In a folding tool, two stacks of pieces are clamped between the same pair of side plates. One stack comes out lower than the other, and this piece makes up the difference so that the plates stay parallel.

- Height to fill: 2.0 mm, between two flat washers of 12 mm diameter.
- It sits on an axle 5.8 mm thick and needn't turn or key on it.
- A folded screwdriver tip comes within 10.2 mm of the axle's centre in the same layer.
- Its rim can be seen and touched at the end of the frame.
- Clamping force about 75 N in normal use, rising to about 1 kN in hard use.
- Sweat and rain; the whole tool is to be kept light.
- 100,000 a year.

The height is the one size that matters, so the ring is blanked from 2 mm sheet, whose faces are already flat and parallel. A compound die pierces the 6.1 mm bore and cuts the rim in the same stroke.

The sheet is 5052-H32 aluminium. The washers cover an area of about 84 mm² round the bore, so 1 kN presses on it with only 12 MPa. In steel the ring would weigh almost three times as much for no gain.

The outside diameter is 16 mm, which leaves about 2 mm to the folded screwdriver's tip. Because fingers touch the rim, its outer edges are rounded to 0.4 mm by tumbling. Anodising then protects it from sweat.

The part in OpenSCAD (millimetres):

```openscad
// Spacer.

$fn = 96;

SPACER_D = 16;
SPACER_T = 2;
SPACER_EDGE = 0.4;
TAB_BORE = 6.1;

eps = 0.01;

// Tube with its outer edges rounded by edge
module tube(bore, outside, length, edge) {
    rotate_extrude()
        difference() {
            offset(r = edge) offset(delta = -edge)
                square([outside / 2, length]);
            translate([-eps, -eps])
                square([bore / 2 + eps, length + 2 * eps]);
        }
}

module spacer() {
    tube(TAB_BORE, SPACER_D, SPACER_T, SPACER_EDGE);
}

spacer();
```
